A suspension link consists of two parallel tubular eyes and the piece between them, which is this part. The eyes are 30 mm in diameter and 120 mm long, and their centres are 60 mm apart. A bush seat, reamed after welding, runs 16 mm deep into each end of each eye. The link swings about 10° either way and carries a drive wheel's mounting. Across the eyes it is pushed or pulled with up to 13.5 kN, when the wheel brakes while turned sideways. When the truck brakes, one eye is also forced along its own axis against the other with 8 kN. Make 300 a year.

The gap between the two tubes is 30 mm, and a flat plate fills it: S355, 10 mm thick, laser-cut as a rectangle of 88 by 30 mm and welded to both eyes in their common plane.

The braking load sets how wide it should be. Taking 8 kN at 45 mm from the web's far end, it bends the plate in its own plane with 0.36 kN m. Over a width of 88 mm that is 28 MPa. The straight push of 13.5 kN adds at most 15 MPa.

I don't use the eyes' full 120 mm. The web stops 16 mm short of each end, so the welds end where the bush seats begin and their heat distorts the seats less. The bores are reamed afterwards.

The part in CadQuery (millimetres):

```python
"""Link web."""

import cadquery as cq

LUG_T = 10
LINK_BUSH = (16, 18, 16)
LINK_L = 60
LINK_W = 120
LINK_EYE_D = 30

x, y = LINK_W / 2 - LINK_BUSH[2], (LINK_L - LINK_EYE_D) / 2
web = cq.Workplane("XY").box(2 * x, 2 * y, LUG_T)

result = web
```
